Seal for the joint round the middle of a cement mixer's drum, where two pressed steel flanges meet.

- The flanges are flat from a radius of 323 mm out to their edge at 350 mm. Inside 323 mm they bend away from each other into the drum's wall, with a radius of about 7 mm on the seal's side; the wall's inner face is at 316 mm. One is 1.5 mm sheet and the other 2 mm, the latter backed by an iron ring.
- Twelve M6 screws pass through the joint at a radius of 332 mm, evenly spaced, and pull it together.
- It must keep in cement water under about 0.3 m of wet concrete, with the drum turning and tilting.
- Pressed flanges of this size are not quite flat between screws 174 mm apart.
- Alkaline cement, sun, frost.
- One per mixer, 20,000 a year.

The pressure is small, about 7 kPa, so what matters is following two wavy flanges. A soft sheet does that better than a thin hard one. I choose EPDM, which bears alkali and weather, 3 mm thick, and reckon on 0.5 mm of squeeze.

It is one flat ring, cut with a steel rule. The outside is 700 mm, level with the flanges' edge. The inside is 644 mm, so the seal begins where the flanges turn flat and leaves no narrow slot between their flat parts. The bends still leave an open groove inside the seal, about 6 mm deep and 16 mm wide at its mouth. Cement can set there, so it must be hosed out with the drum after use. Twelve holes of 6.6 mm let the screws through. Between each hole and the inner edge there remain 6.7 mm of rubber, which keeps the water from the screws.

The model, in CadQuery:

```python
"""Gasket."""

import cadquery as cq

M6_HOLE = 6.6
RIM_SCREWS, RIM_SCREW_R = 12, 332
DRUM_FLANGE_R = 350
GASKET_T = 3
GASKET_IN = 322

gasket = (
    cq.Workplane("XY")
    .circle(DRUM_FLANGE_R)
    .circle(GASKET_IN)
    .extrude(GASKET_T)
    .polarArray(RIM_SCREW_R, 0, 360, RIM_SCREWS)
    .circle(M6_HOLE / 2)
    .cutThruAll()
)

result = gasket
```
